A quadcopter's camera head tilts by hand in a yoke, which splits at the height of the tilt axis. Design the lower half. Datum, in mm: the middle of the tilt axis, x aft, z up.

- Head: 28 wide, with a back of 7.1 radius.
- Trunnions: 4 across out to y ±15.2, then a 3 mm neck to ±16.5 and a 3.6 bead to ±17.2. Each neck carries a 3 x 1 rubber ring at ±15.9, which must be squeezed to give friction.
- Stop: a tab on the head reaches x 8.5, at y -5.5 to -1.5. Its underside must come to rest at z 0 when the camera is level, against 0.17 N m.
- Upper half: meets this one at z 0. Two 2.9 mm spigots reach 0.6 below that, at (12.9,±10.5), and take 1.4 x 4 screws from below.
- The floor is at z -11.
- 100,000 a year, light and cheap.

The half is a U: a crossbar behind the head and a round boss at each side. I mould it in polypropylene with 0.9 mm walls, open at the top, so that it leaves a plain two-part mould.

The bosses begin at y 14.3, which clears the head by 0.3 mm. Each has a half-round seat of 4.24 mm for the trunnion and one of 4.6 mm for the ring. The ring's 1 mm cord then has (4.6 - 3) / 2 = 0.8 mm, a squeeze of a fifth.

The crossbar starts at x 10.4, 1.9 mm behind the tab's sweep. Two ribs reach forward from it under the tab. The stop load is 0.17 N m / 8 mm = 21 N. At the bar it bends two ribs, 0.9 mm thick and 2.8 mm deep, at about 22 MPa, so they deepen towards their root.

Solid bulkheads across the hollow bar take the spigots and the screws, whose heads sit 1.6 mm under the joint. The lowest point is at z -6, well off the floor.

CAD program (FreeCAD, mm):

```python
"""Lower yoke."""

import math

import FreeCAD as App
import Part
from FreeCAD import Vector

WALL = 0.9
DRAFT = math.tan(math.radians(1))
PIN_DRAFT = math.tan(math.radians(0.6))
CLEAR_D = 1.6
TOWER_D, HEAD_ROOM, POST_D, SPIGOT, FLANGE = 4.9, 3.1, 3, 0.6, 1
SEAT_DEPTH = SPIGOT + FLANGE  # from a seam to the face under the screw's head
HEAD_R = 7.1
TRUNNION_D = 4
RING_Y = 15.9
RING_SEAT = 4.6
TAB_Y = -3.5
TAB_W = 4
BOSS_X, BOSS_D, BOSS_Y = 3, 12, (14.3, 19)  # the bosses' middle lies behind the pivot
BAR_X, BAR_HALF, BAR_R = (10.4, 15.4), 17.6, 5.4  # the yoke's crossbar, behind the pivot
YOKE_SCREW_X = sum(BAR_X) / 2
YOKE_SCREW_Y = 10.5


def polygon(points):
    """A closed wire through 3D points."""
    return Part.makePolygon([Vector(*p) for p in [*points, points[0]]])


def shrunk(points, d):
    """The polygon with every side moved inward by d."""
    sides = list(zip(points, [*points[1:], points[0]]))
    turn = math.copysign(1, sum(a[0] * b[1] - b[0] * a[1] for a, b in sides))
    normals = [Vector(a[1] - b[1], b[0] - a[0], 0).normalize() * turn for a, b in sides]
    moves = [(m + n) * (d / (1 + m.dot(n))) for m, n in zip([normals[-1], *normals], normals)]
    return [(p[0] + move.x, p[1] + move.y) for p, move in zip(points, moves)]


def rectangle(x0, x1, y0, y1):
    return [(x0, y0), (x1, y0), (x1, y1), (x0, y1)]


def tiers(points, *levels):
    """A solid through a polygon at several (height, inset)."""
    return Part.makeLoft([polygon([(*p, z) for p in shrunk(points, d)]) for z, d in levels], True, True)


def rib(points, root, tip, draft=PIN_DRAFT):
    """A drafted prism that has its size at the tip. Cut away, it is a pocket whose floor is the tip."""
    return tiers(points, (root, -draft * abs(tip - root)), (tip, 0))


def fin(profile, thickness=WALL, y=0):
    """A flat rib along x through (x, height) points."""
    return Part.Face(polygon([(x, y - thickness / 2, z) for x, z in profile])).extrude(Vector(0, thickness, 0))


def turned(profile, x=0, y=0):
    """A round solid about an upright axis through (radius, height) points."""
    points = [(0, profile[0][1]), *profile, (0, profile[-1][1])]
    face = Part.Face(polygon([(x + r, y, z) for r, z in points]))
    return face.revolve(Vector(x, y, 0), Vector(0, 0, 1), 360)


def peg(x, y, root, tip, d, draft=PIN_DRAFT):
    """A drafted pin of diameter d at its tip. Cut away, it is a cored hole whose floor is the tip."""
    return turned([(d / 2 + draft * abs(tip - root), root), (d / 2, tip)], x, y)


def tower_holes(x, y, seam):
    """The spigot's socket at the seam, and the screw's hole under it."""
    return [peg(x, y, seam + 1, seam - SPIGOT, POST_D + 0.15), peg(x, y, seam, seam - SEAT_DEPTH - 0.1, CLEAR_D, 0)]


def counterbores(places, outside, seam):
    return [peg(x, y, outside, seam - SEAT_DEPTH, HEAD_ROOM) for x, y in places]


def mirrored(solid):
    """The solid's image on the other side of the body."""
    return solid.mirror(Vector(0, 0, 0), Vector(0, 1, 0))


def along_y(solid):
    """The solid with its x, y and z turned to z, x and y."""
    return solid.rotated(Vector(0, 0, 0), Vector(1, 1, 1), 240)


def yoke_bar(r, x0, x1):
    reach = BAR_HALF - BAR_R
    wire = Part.Wire([
        Part.LineSegment(Vector(x0, -reach, r), Vector(x0, reach, r)).toShape(),
        Part.Arc(Vector(x0, reach, r), Vector(x0, reach + r, 0), Vector(x0, reach, -r)).toShape(),
        Part.LineSegment(Vector(x0, reach, -r), Vector(x0, -reach, -r)).toShape(),
        Part.Arc(Vector(x0, -reach, -r), Vector(x0, -reach - r, 0), Vector(x0, -reach, r)).toShape(),
    ])
    return Part.Face(wire).extrude(Vector(x1 - x0, 0, 0))


def yoke_rooms(side):
    """What is hollow in one half of the yoke: the crossbar, the bosses and the seats of trunnions and rings."""
    r = BOSS_D / 2 - WALL
    bar = yoke_bar(BAR_R - WALL, 0, 20).common(
        tiers(rectangle(BAR_X[0] + WALL, BAR_X[1] - WALL, -20, 20), (-side, 0), (side * BAR_R, 0.08)))
    seat = along_y(turned([(TRUNNION_D / 2 + 0.12, BOSS_Y[0] - 0.5), (TRUNNION_D / 2 + 0.12, RING_Y - 0.7),
                           (RING_SEAT / 2, RING_Y - 0.7), (RING_SEAT / 2, RING_Y + 0.8)]))
    room = along_y(peg(0, BOSS_X, BOSS_Y[0], BOSS_Y[1], 2 * r, 0)).common(
        tiers(rectangle(-7, BAR_X[0], RING_Y + 0.7, BOSS_Y[1] - WALL), (-side, 0), (side * r, 0.08)))
    return [bar, seat, seat.rotated(Vector(0, 0, 0), Vector(0, 0, 1), 180), room, mirrored(room)]


def yoke_half(side):
    half = [(-7, BOSS_Y[0]), (BAR_X[0], BOSS_Y[0]), (BAR_X[0], -BOSS_Y[0]), (-7, -BOSS_Y[0]),
            (-7, -BOSS_Y[1]), (BAR_X[1], -BOSS_Y[1]), (BAR_X[1], BOSS_Y[1]), (-7, BOSS_Y[1])]
    boss = [(BOSS_D / 2, BOSS_Y[0] - 1), (BOSS_D / 2, BOSS_Y[1] - 0.5), (BOSS_D / 2 - 0.6, BOSS_Y[1] + 0.1)]
    # one arm with its boss, from the middle of the crossbar outward
    arm = yoke_bar(BAR_R, BOSS_X, BAR_X[1] + 1).fuse(along_y(turned(boss, 0, BOSS_X)))
    arm = arm.common(Part.makeBox(40, 30, 20, Vector(-10, 0, -10)))
    yoke = arm.fuse(mirrored(arm)).removeSplitter()
    yoke = yoke.common(tiers(half, (0, 0), (side * 7, 7 * DRAFT)))
    return yoke.cut(yoke_rooms(side)).removeSplitter()


def yoke_block(y, half, side):
    """A bulkhead across the hollow crossbar."""
    return rib(rectangle(BAR_X[0] + 0.5, BAR_X[1] - 0.5, y - half, y + half), side * (BAR_R - 0.5), 0)


def yoke_counterbores():
    return counterbores([(YOKE_SCREW_X, s * YOKE_SCREW_Y) for s in (-1, 1)], -BOSS_D, 0)


def make_lower_yoke():
    yoke = yoke_half(-1)
    yoke = yoke.fuse([yoke_block(s * YOKE_SCREW_Y, TOWER_D / 2, -1) for s in (-1, 1)]).removeSplitter()
    # two ribs on which the head's tab rests when it looks ahead
    front = HEAD_R + 0.3
    profile = [(front, 0), (front, -1), (BAR_X[0] + 0.3, -3), (BAR_X[0] + 0.3, 0)]
    yoke = yoke.fuse([fin(profile, WALL, TAB_Y + s * (TAB_W - WALL) / 2) for s in (-1, 1)]).removeSplitter()
    holes = [hole for s in (-1, 1) for hole in tower_holes(YOKE_SCREW_X, s * YOKE_SCREW_Y, 0)]
    return yoke.cut([*yoke_counterbores(), *holes]).removeSplitter()


result = make_lower_yoke()
Part.show(result)
```
